The two halves of a filter holder are to be clamped by a ring that a bare hand tightens with no more than 2 N m. Distances run from the joint between the halves. On one side a 52 mm flange rises 3 mm round a 46.5 mm boss, and a vent beside the hose reaches 22.3 mm from the axis; the ring must pass over both boss and vent. On the other side a plain 52 mm rim comes first, then an external M54 × 1.5 thread runs from 5.5 to 10.75 mm, and a 57 mm band begins at 13 mm. A PTFE washer, 53.3 × 47.4 × 0.5 mm, lies on the flange and has to stay in the ring when it is removed; it grows to 53.9 mm in steam at 121 °C. Pressure pulls with 1.2 kN, and 3.2 kN at proof. The ring may be 70 mm across, and 1,000 are made a year.

A ring this hollow wastes least metal when turned from heavy tube, here 304, which stands the steam.

The lip has a 47 mm bore, so it clears the boss by 0.25 mm and passes the vent. It is 2.5 mm thick. With the whole 3.2 kN at its inner edge it sees 6 × 18.8 N/mm × 3.3 / 2.5² = 60 MPa, before any rise in the corner.

Behind the lip, a groove 54 mm across and 0.7 mm wide keeps the washer and gives it room to grow. The 52.5 mm bore below clears the flange and the rim. A 3 mm relief lets the threading tool run out, and 7 mm of thread covers the whole mating thread.

The ring is 18 mm high and ends 1 mm short of the band. Its grip is a diamond knurl, 60 mm across and 10 mm long. The plain skirt is 58.5 mm and leaves 2 mm of wall at the relief.

The model, in CadQuery:

```python
"""Locking ring; z = 0 at its open end, the lip at the top. The joint between the halves is at z = 12."""

from math import cos, pi, radians, sin
import cadquery as cq

EDGE, BREAK = 0.5, 0.2  # chamfers on large and on small edges
KNURL_PITCH = 1.2
KNURL_DEPTH = 0.25
CLOSE_D = 54
RING_D, RING_H, RING_KNURL_H, RING_EDGE = 60, 18, 10, 1
SKIRT_D, LIP_D = 58.5, 47
LIP_T, RING_CORE, RING_THREAD_L, RING_RELIEF_D, RING_RELIEF_W = 2.5, 52.5, 7, 54.5, 3
WASHER_GROOVE_D, WASHER_GROOVE_W = 54, 0.7  # the washer is sprung in here, and has room to grow at 121 C
RING_SKIRT = [(SKIRT_D - 2 * EDGE, 0), (SKIRT_D, EDGE), (SKIRT_D, RING_H - RING_KNURL_H), (RING_D, RING_H - RING_KNURL_H + (RING_D - SKIRT_D) / 2)]
RING_CROWN = [(RING_D, RING_H - RING_EDGE), (RING_D - 2 * RING_EDGE, RING_H)]
RING_MOUTH = [(CLOSE_D + 2 * BREAK, 0), (CLOSE_D, BREAK)]
RING_LIP = [(RING_CORE, RING_H - LIP_T), (LIP_D + 2 * BREAK, RING_H - LIP_T), (LIP_D, RING_H - LIP_T + BREAK), (LIP_D, RING_H - BREAK), (LIP_D + 2 * BREAK, RING_H)]
RING_RELIEF = (RING_RELIEF_D, RING_THREAD_L, RING_RELIEF_W)
RING_GROOVE = (WASHER_GROOVE_D, RING_H - LIP_T - WASHER_GROOVE_W, WASHER_GROOVE_W)


def turned(outline):
    """Revolves a closed outline of (diameter, z) about z."""
    return (
        cq.Workplane("XZ")
        .polyline([(d / 2, z) for d, z in outline])
        .close()
        .revolve(360, (0, 0, 0), (0, 1, 0))
    )


def groove(d, z, width, from_d):
    """The cutter for a groove from the diameter from_d to d."""
    return turned([(d, z), (from_d, z), (from_d, z + width), (d, z + width)])


def knurl(d, z, length, pitch):
    """The cutter for a diamond knurl (DIN 82 RGE): points and crossings of grooves alternate on a grid round the band."""
    columns, rows = 2 * round(pi * d * cos(radians(30)) / pitch), round(length / pitch)

    def point(i, j):
        r = d / 2 - (0.01 if (i + j) % 2 else KNURL_DEPTH * pitch)
        angle = 2 * pi * i / columns
        return cq.Vector(r * cos(angle), r * sin(angle), z + j * length / rows)

    grid = [[point(i, j) for i in range(columns)] for j in range(rows + 1)]
    facets = [grid[0], grid[-1]]
    for j in range(rows):
        for i in range(columns):
            a, b, c, e = grid[j][i - 1], grid[j][i], grid[j + 1][i], grid[j + 1][i - 1]
            facets += [(a, b, c), (a, c, e)] if (i + j) % 2 else [(a, b, e), (b, c, e)]
    faces = [cq.Face.makeFromWires(cq.Wire.makePolygon(facet, close=True)) for facet in facets]
    band = cq.Solid.makeSolid(cq.Shell.makeShell(faces))
    return cq.Workplane("XY", origin=(0, 0, z)).circle(d).extrude(length).cut(cq.Workplane(obj=band))


result = (
    turned([*RING_SKIRT, *RING_CROWN, *RING_LIP[::-1], (RING_CORE, RING_THREAD_L), (CLOSE_D, RING_THREAD_L), *RING_MOUTH[::-1]])
    .cut(groove(*RING_RELIEF, RING_CORE))
    .cut(groove(*RING_GROOVE, RING_CORE))
    .cut(knurl(RING_D, RING_H - RING_KNURL_H, RING_KNURL_H, KNURL_PITCH))
)
```
